This is the fixed foot of a heavy robot arm. Datum: the arm's upright axis and the carriage top, z = 0.

- Carriage: eight M24 bolts in pairs 220 apart, each pair centred 485 from the axis on the diagonals; two 20 mm pins at radius 470, opposite each other on one diagonal.
- Reducer: face at z = 200, pilot 200 diameter, twelve M16 on a 280 circle, screwed from below before the foot goes onto the carriage.
- Stop ring: turns on a 360 seat from z = 163 up.
- Two crash buffers, 120 long with M16 studs, meet the ring's 68 wide lug at −6° and 36°, radius 245, z = 203, with 80 kN.
- A cable loop lies round the reducer, inside a shroud of radius 466 at z = 95.
- Two connection boxes, 190 × 80, stand at the rear.
- A zeroing gauge's post is pressed into a 20 mm hole at radius 412, −108°, and the cable loop's clamp has an M12 stud at radius 370, 245°; both stand at z = 48. An M8 earth screw sits at radius 390, 218°, z = 32.
- Loads: 15 kNm tilting, 7.8 kNm turning.
- 120 a year, in dust.

Pedestal, cable trough and buffer supports make one hollow shape. Sand-cast ductile iron gives it in one piece, tough enough for a crash, and a pattern pays at 120 a year.

Only four pads touch the carriage. They are milled at z = 0, while the body starts 12 mm higher. Under the bolt heads they are 45 mm thick.

The pedestal is cored from below, so the M16 screws reach its 30 mm top. Round it a 20 mm floor carries the cable loop inside a rim that takes the shroud.

The buffers push on two cast abutments that rise to z = 230. A crash brings 80 kN × 0.245 m = 19.6 kNm, so a 28 mm wide rib ties each abutment to the pedestal. The abutments' upper outer edges are bevelled where the cables slide. Small drains empty the trough. Seats carry 3 mm of stock, and the abutments have 1.5° of draft.

The part in build123d (millimetres):

```python
"""Base frame."""

import math
from collections import namedtuple
from functools import cache
from build123d import *

STOCK = 3
LEAD_IN = 0.8
DRAFT = 1.5
PITCH = {3: 0.5, 4: 0.7, 5: 0.8, 6: 1, 8: 1.25, 10: 1.5, 12: 1.75, 14: 2, 16: 2, 20: 2.5, 24: 3}
CLEARANCE = {3: 3.4, 4: 4.5, 5: 5.5, 6: 6.6, 8: 9, 10: 11, 12: 13.5, 14: 15.5, 16: 17.5, 20: 22, 24: 25}
HEAD = {3: 5.5, 4: 7, 5: 8.5, 6: 10, 8: 13, 10: 16, 12: 18, 14: 21, 16: 24, 20: 30}
Reducer = namedtuple("Reducer", "flange body output spigot flange_t height pcd screws screw out_pcd out_screws out_screw pilot")
A1_GEAR = Reducer(440, 380, 340, 20, 30, 110, 410, 16, 16, 280, 12, 16, 200)
BASE_BOLTS, BASE_BOLT_PAIR, BASE_PAD, BASE_PARTING, BASE_RING, BASE_LEDGE = 970, 220, 45, 12, 95, 35
COLUMN_Z = 310
PEDESTAL, PEDESTAL_T = COLUMN_Z - A1_GEAR.height, 30
SHROUD_R = 466
SHROUD_TOP_R = 432
SHROUD_TOP = 308
SHROUD_T = 2
SHROUD_SCREW_Z = 108
SHROUD_LEAN = math.atan((SHROUD_R - SHROUD_TOP_R) / (SHROUD_TOP - BASE_RING))
DRAG_Z = 163
DRAG_SEAT = 360
DRAG_LUG = 34
DRAG_TURN = 21
DRAG_ANGLE = 15
DRAG_STOP_R = 245
CRASH_BUFFER, A1_STOP_TOP, A1_STOP_SPAN = (50, 120, 24), 230, 82  # it crushes at 80 kN, and stops the loaded arm from full speed at full reach
A1_STOP_RADII, A1_STOP_HEIGHT, A1_STOP_BEVEL = (255, 320), 198, 20  # the buffers' abutments
STOP_BUFFER = (50, 40, 24)
GAUGE_R = 412
GAUGE_ANGLE = -108
BOX_X = -473
BOX_Y = 100
X, Y, Z = Vector(1, 0, 0), Vector(0, 1, 0), Vector(0, 0, 1)
SUBTRACT, INTERSECT = Mode.SUBTRACT, Mode.INTERSECT


def facing(origin, out, x=None):
    """A plane at origin that looks along out."""
    return Plane(origin, x or (Y if abs(Vector(out).X) > 0.9 else X), out)


def polar(r, degrees):
    return r * math.cos(math.radians(degrees)), r * math.sin(math.radians(degrees))


def circle(centre, out, pcd, count, start=None):
    """A bolt circle; its holes straddle the plane's x unless start is given."""
    start = 180 / count if start is None else start
    return [facing(centre, out).from_local_coords(polar(pcd / 2, start + 360 * k / count)) for k in range(count)]


def grid(xs, ys, zs):
    listed = [v if isinstance(v, (list, tuple)) else [v] for v in (xs, ys, zs)]
    return [Vector(x, y, z) for x in listed[0] for y in listed[1] for z in listed[2]]


def both(v, middle=0):
    return [middle - v, middle + v]


def outline(corners):
    """A sketch through corners (x, y) or (x, y, radius)."""
    with BuildSketch() as sketch:
        Polygon(*[c[:2] for c in corners], align=None)
        for x, y, r in (c for c in corners if len(c) > 2):
            fillet(sketch.vertices().sort_by_distance((x, y, 0))[0], r)
    return sketch.sketch


def oval(x0, r0, x1, r1):
    """A sketch of two circles on the x axis and their tangents."""
    turn = math.degrees(math.acos((r0 - r1) / (x1 - x0)))
    (u0, v0), (u1, v1) = polar(r0, turn), polar(r1, turn)
    with BuildSketch() as sketch:
        with BuildLine():
            Line((x0 + u0, -v0), (x1 + u1, -v1))
            ThreePointArc((x1 + u1, -v1), (x1 + r1, 0), (x1 + u1, v1))
            Line((x1 + u1, v1), (x0 + u0, v0))
            ThreePointArc((x0 + u0, v0), (x0 - r0, 0), (x0 + u0, -v0))
        make_face()
    return sketch.sketch


def prism(sketch, plane, height, taper=0):
    with BuildPart() as part:
        with BuildSketch(plane):
            add(sketch)
        extrude(amount=height, taper=taper)
    return part.part


def revolved(corners, plane=Plane.XY):
    """The profile (r, z) or (r, z, radius), turned about the plane's normal."""
    with BuildPart() as part:
        with BuildSketch(Plane(plane.origin, plane.x_dir, -plane.y_dir)):
            add(outline(corners))
        revolve(axis=Axis(plane.origin, plane.z_dir))
    return part.part


def rod(at, out, d, length, end_d=None):
    """A round boss, drafted if end_d is given."""
    return revolved([(0, 0), (d / 2, 0), ((end_d or d) / 2, length), (0, length)], Plane(at, z_dir=out))


def block(xs, ys, zs, r=0):
    """A box between these limits, with upright edges of radius r."""
    corners = [(xs[0], ys[0]), (xs[1], ys[0]), (xs[1], ys[1]), (xs[0], ys[1])]
    return prism(outline([(*c, r) if r else c for c in corners]), Plane.XY.offset(zs[0]), zs[1] - zs[0])


Holes = namedtuple("Holes", "kind points out d depth through counterbore pitch", defaults=[None, None])


def tapped(points, out, m, depth, through=False, counterbore=None, pitch=None):
    return Holes("tap", points, out, m, depth, through, counterbore, pitch or PITCH[m])


def drilled(points, out, d, depth, through=True):
    return Holes("drill", points, out, d, depth, through)


def cleared(points, out, m, depth, sunk=0):
    """Clearance holes for screws, counterbored if sunk is given."""
    return Holes("drill", points, out, CLEARANCE[m], depth, True, (HEAD[m] + 2, sunk) if sunk else None)


def reamed(points, out, d, depth, through=False):
    return Holes("ream", points, out, d, depth, through)


def pilot_drill(holes):
    """Diameter and depth of the drill that opens these holes."""
    if holes.kind == "tap":
        return round(holes.d - holes.pitch + 0.01, 1), holes.depth + 2 * holes.pitch * (not holes.through)
    if holes.kind == "ream":
        return holes.d - 0.2, holes.depth + 0.6 * (not holes.through)
    return holes.d, holes.depth


def hole_solids(patterns):
    solids = []
    for holes in patterns.values():
        d, depth = pilot_drill(holes)
        wide, sunk = holes.counterbore or (holes.d, 0)
        profile = [(0, 2), (wide / 2, 2), *([(wide / 2, -sunk), (holes.d / 2, -sunk)] if sunk else [])]
        if holes.through:
            profile += [(holes.d / 2, -depth - 1), (0, -depth - 1)]
        elif holes.kind == "tap":
            profile += [(holes.d / 2, -holes.depth), (d / 2, -holes.depth), (d / 2, -depth), (0, -depth - 0.3 * d)]
        else:
            profile += [(holes.d / 2, -depth + 0.3 * (holes.d - d)), (0, -depth - 0.3 * d)]
        tool = revolved(profile)
        for k, p in enumerate(holes.points):
            solids.append(Plane(p, z_dir=holes.out[k] if isinstance(holes.out, list) else holes.out).location * tool)
    return solids


Seat = namedtuple("Seat", "at out d height cored fit", defaults=[0, False])


def seat_solids(seats):
    solids = []
    for s in seats.values():
        r = s.d / 2
        rim = [(r, s.height - LEAD_IN), (r + LEAD_IN, s.height)] if s.fit else [(r, s.height)]
        solids.append(revolved([(0, 0), (r, 0), *rim, (0, s.height)], facing(s.at, s.out)))
    return solids


def machined(casting, seats, patterns):
    with BuildPart() as part:
        add(casting)
        for cut in seat_solids(seats):
            add(cut, mode=SUBTRACT)
        add(hole_solids(patterns), mode=SUBTRACT)
    return part.part


def grown(depth):
    return depth * math.tan(math.radians(DRAFT))


Abutment = namedtuple("Abutment", "plane radii height r dog span buffer", defaults=[STOP_BUFFER])


def flank(stop, side):
    """The way along a flank, the way out of it, and its distance from the axis."""
    return Vector(*polar(1, side * stop.span / 2)), Vector(*polar(1, side * (stop.span / 2 + 90))), stop.dog + stop.buffer[1] + grown(stop.buffer[0])


def abutment(stop):
    (right, _, back), (left, _, _) = flank(stop, -1), flank(stop, 1)
    apex = X * back / left.Y
    with BuildSketch() as plan:
        Circle(stop.radii[1])
        Circle(stop.radii[0], mode=SUBTRACT)
        Polygon(*((p.X, p.Y) for p in (apex, apex + right * 300, apex + left * 300)), align=None, mode=INTERSECT)
        fillet([v for v in plan.vertices() if abs(v.Y) > 1], 3)
    return prism(plan.sketch, stop.plane, stop.height, -DRAFT)


def buffer_holes(*flanks):
    points, outs, depth = [], [], STOP_BUFFER[0] / 2 + 2
    for stop, side in flanks:
        along, out, back = flank(stop, side)
        points.append(stop.plane.from_local_coords(along * stop.r - out * (back - grown(depth)) + Z * depth))
        outs.append((stop.plane.from_local_coords(out - Z * grown(1)) - stop.plane.origin).normalized())
    return tapped(points, outs, 16, STOP_BUFFER[2] + 3)


PADS = [Rot(0, 0, 45 + 90 * k) for k in range(4)]
BASE_BOLT_AT = [(pad * Pos(BASE_BOLTS / 2, y, BASE_PAD)).position for pad in PADS for y in both(BASE_BOLT_PAIR / 2)]
BASE_PIN_AT = [(pad * Pos(BASE_BOLTS / 2 - 15, 0, 0)).position for pad in PADS[::2]]
SHROUD_OUT = [Vector(*polar(math.cos(SHROUD_LEAN), 30 + 60 * k), math.sin(SHROUD_LEAN)) for k in range(6)]
SHROUD_SCREW_AT = circle((0, 0, SHROUD_SCREW_Z), Z, 2 * (SHROUD_R - (SHROUD_SCREW_Z - BASE_RING) * math.tan(SHROUD_LEAN)), 6)
BOX_SCREW = (82, 35)
BASE_CLAMP, BASE_CLAMP_ANGLE, BASE_CLAMP_Z = 370, 245, 48
A1_STOPS = [Abutment(facing(Z * A1_STOP_TOP, -Z, Vector(*polar(1, a))), A1_STOP_RADII, A1_STOP_HEIGHT, DRAG_STOP_R, DRAG_LUG, A1_STOP_SPAN, CRASH_BUFFER)
            for a in both(DRAG_TURN + A1_STOP_SPAN / 2, DRAG_ANGLE)]
GAUGE_POST_AT = Vector(*polar(GAUGE_R, GAUGE_ANGLE), BASE_CLAMP_Z)
BASE_SEATS = {
    "reducer face": Seat((0, 0, PEDESTAL), Z, 360, STOCK, A1_GEAR.pilot - 10),
    "reducer pilot": Seat((0, 0, PEDESTAL - 6), Z, A1_GEAR.pilot, 6, fit=True),
    **{f"bolt face {k + 1}": Seat(p, Z, 50, 50) for k, p in enumerate(BASE_BOLT_AT)},
    "screw face": Seat((0, 0, PEDESTAL - PEDESTAL_T), -Z, 312, STOCK, 244)}
BASE_HOLES = {
    "bolts": cleared(BASE_BOLT_AT, Z, 24, BASE_PAD),
    "pins": reamed(BASE_PIN_AT, -Z, 20, 28),
    "reducer": cleared(circle((0, 0, PEDESTAL - PEDESTAL_T), Z, A1_GEAR.out_pcd, A1_GEAR.out_screws), -Z, 16, PEDESTAL_T),
    "gauge post": reamed([GAUGE_POST_AT], Z, 20, 25),
    "shroud": tapped([p - out * (SHROUD_T + 0.5) for p, out in zip(SHROUD_SCREW_AT, SHROUD_OUT)], SHROUD_OUT, 6, 12),
    "boxes": tapped(grid(BOX_X - BOX_SCREW[1], [y + v for y in both(BOX_Y) for v in both(BOX_SCREW[0])], BASE_LEDGE), Z, 6, 14),
    "clamp": tapped(grid(*polar(BASE_CLAMP, BASE_CLAMP_ANGLE), BASE_CLAMP_Z), Z, 12, 21),
    "buffers": buffer_holes(*zip(A1_STOPS, (-1, 1))),
    "earth": tapped(grid(*polar(390, 218), 32), Z, 8, 20, True),
    "drains": drilled(circle((0, 0, 32), Z, 820, 4, 20), Z, 6, 20)}
BASE_PAD_OUTLINE = [(400, -165, 20), (522, -140, 36), (522, 140, 36), (400, 165, 20)]
BASE_ROOM = [(0, BASE_PARTING - 1), (330, BASE_PARTING - 1), (172, 62, 40), (158, PEDESTAL - PEDESTAL_T - STOCK), (124, PEDESTAL - PEDESTAL_T - STOCK), (119, PEDESTAL - PEDESTAL_T + 2), (0, PEDESTAL - PEDESTAL_T + 2)]


@cache
def base_casting(hollow=True):
    lip = SHROUD_R - (SHROUD_T + 0.5) / math.cos(SHROUD_LEAN)
    with BuildPart() as part:
        add(revolved([(0, BASE_PARTING), (498, BASE_PARTING), (496, 40, 8), (480, 50, 10), (471, BASE_RING - 1, 3), (lip, BASE_RING - 1), (lip, BASE_RING),
                      (lip - 28 * math.tan(SHROUD_LEAN), BASE_RING + 28), (0, BASE_RING + 28)]))
        for pad in PADS:
            add(pad * prism(outline(BASE_PAD_OUTLINE), Plane.XY.offset(BASE_PARTING), BASE_PAD + STOCK - BASE_PARTING, 4))
            add(pad * prism(outline(BASE_PAD_OUTLINE), facing((0, 0, BASE_PARTING), -Z), BASE_PARTING + STOCK, 4))
        add(prism(outline([(BOX_X + 1, -205, 12), (-380, -205), (-380, 205), (BOX_X + 1, 205, 12)]), Plane.XY.offset(BASE_PARTING), 80, 1.5))
        add(prism(outline([(-560, BASE_LEDGE + STOCK), (BOX_X + 1, BASE_LEDGE + STOCK), (BOX_X + 3, 110), (-560, 110)]), Plane.XZ.offset(-200), 400), mode=SUBTRACT)
        add(prism(outline([(-548, -200, 15), (BOX_X + 4, -200), (BOX_X + 4, 200), (-548, 200, 15)]), Plane.XY.offset(BASE_PARTING), BASE_LEDGE + STOCK - BASE_PARTING, 2))
        add(revolved([(0, 32), (434, 32, 19), (438, 130), (0, 130)]), mode=SUBTRACT)  # room for the A1 cable loop
        add(revolved([(0, 31), (335, 31), (198, 78, 45), (195, DRAG_Z + STOCK), (DRAG_SEAT / 2 + STOCK, DRAG_Z + STOCK), (DRAG_SEAT / 2 + 2, PEDESTAL + STOCK), (0, PEDESTAL + STOCK)]))
        for stop in A1_STOPS:
            add(abutment(stop))
            add(prism(oval(180, 14, stop.radii[0] + 12, 14), facing(Z * (DRAG_Z - 2), -Z, stop.plane.x_dir), 115, -DRAFT))
        inner, outer = both(A1_STOP_BEVEL, A1_STOP_RADII[1])
        add(revolved([(inner, A1_STOP_TOP), (outer, A1_STOP_TOP), (outer, A1_STOP_TOP - 2 * A1_STOP_BEVEL)]), mode=SUBTRACT)  # the cable loop slides over this bevel
        add(rod(GAUGE_POST_AT, -Z, 38, 18, 42))
        for y in both(BOX_Y):
            add(prism(outline([(y - 64, 44, 12), (y + 64, 44, 12), (y + 68, 130), (y - 68, 130)]), Plane.YZ.offset(-480), 90), mode=SUBTRACT)
        add(rod((*polar(BASE_CLAMP, BASE_CLAMP_ANGLE), 30), Z, 56, BASE_CLAMP_Z - 30, 50))
        if hollow:
            add(revolved(BASE_ROOM), mode=SUBTRACT)
    return part.part


with BuildPart() as part:
    add(machined(base_casting(), BASE_SEATS, BASE_HOLES))
    add(block((-600, 600), (-600, 600), (-10, 0)), mode=SUBTRACT)
    add(revolved([(DRAG_SEAT / 2, DRAG_Z), (214, DRAG_Z), (214, PEDESTAL + 5), (DRAG_SEAT / 2 - LEAD_IN - 5, PEDESTAL + 5), (DRAG_SEAT / 2, PEDESTAL - LEAD_IN)]), mode=SUBTRACT)
    add(block((-560, BOX_X + 0.5), (-230, 230), (BASE_LEDGE, BASE_LEDGE + 10)), mode=SUBTRACT)

result = part.part
```
